- Carries one side of the sliding carriage of a draw-out breaker. 3,000 a year; greased.
- Datum: the cradle's lower front corner, (rearward, up), and the wall's inner face. Sizes in mm.
- Wall: 3 thick, with M5 clearance holes at (78, 115), (42.5, 121) and (42.5, 99), reached from outside.
- Carriage plate: upright, 4.3 to 7.3 off the wall, from height 90.1 to 147.9. Rivets stand 0.8 out of it towards the wall. It slides 55 forward and always spans 30 to 96.
- Latch on the carriage: 7.4 to 10.4 off the wall, top at 147.5, back end at 68 when racked in. It must be held down at first, and free after 42 of travel.
- A racking cam swings beside the wall, forward to 98.
- Load: a 20 kg breaker, half on each side, drawn out until its middle is at −75.

Drawn out, the breaker hangs 105 mm in front of this guide, which must hold the carriage down as well as up. So it is a channel, laser-cut and folded from 2.5 mm S235.

- **Length.** It runs from 30 to 94. Half of 20 kg is 98 N, so the upper leg takes 98 × 105 / 64 = 161 N at the rear and the lower leg 259 N at the front. The rear end stays 4 mm clear of the cam.
- **Height.** The inside is 58 mm, which leaves the plate 0.1 mm above and below.
- **Legs.** They reach 10.5 mm from the wall, past the latch, and so hold it down. Its back end leaves the upper leg after 38 mm.
- **Threads.** Only 1.8 mm remain between web and carriage, and the rivets take 0.8 of that. Nuts would not fit, so the web itself is tapped, after folding. Three turns of M5 are enough for screws loaded across.

The model, in CadQuery:

```python
"""Right guide."""

import cadquery as cq

GUIDE_Y, GUIDE_Z, GUIDE_T, GUIDE_BEND, GUIDE_LEG = (30, 94), (87.5, 150.5), 2.5, 2, 10.5
GUIDE_SCREWS = [(78, 115), (42.5, 121), (42.5, 99)]  # in shear, and tapped in the web, since the carriage runs close behind it

width, height = GUIDE_Y[1] - GUIDE_Y[0], GUIDE_Z[1] - GUIDE_Z[0]

channel = (
    cq.Workplane("XY", origin=(-GUIDE_LEG, GUIDE_Y[0], GUIDE_Z[0]))
    .box(GUIDE_LEG, width, height, centered=False)
    .edges("|Y and >X")
    .fillet(GUIDE_BEND + GUIDE_T)
)
inside = (
    cq.Workplane("XY", origin=(-GUIDE_LEG, GUIDE_Y[0], GUIDE_Z[0] + GUIDE_T))
    .box(GUIDE_LEG - GUIDE_T, width, height - 2 * GUIDE_T, centered=False)
    .edges("|Y and >X")
    .fillet(GUIDE_BEND)
)
screws = cq.Workplane("YZ").pushPoints(GUIDE_SCREWS).circle(5 / 2).extrude(-GUIDE_T)

result = channel.cut(inside).cut(screws)
```
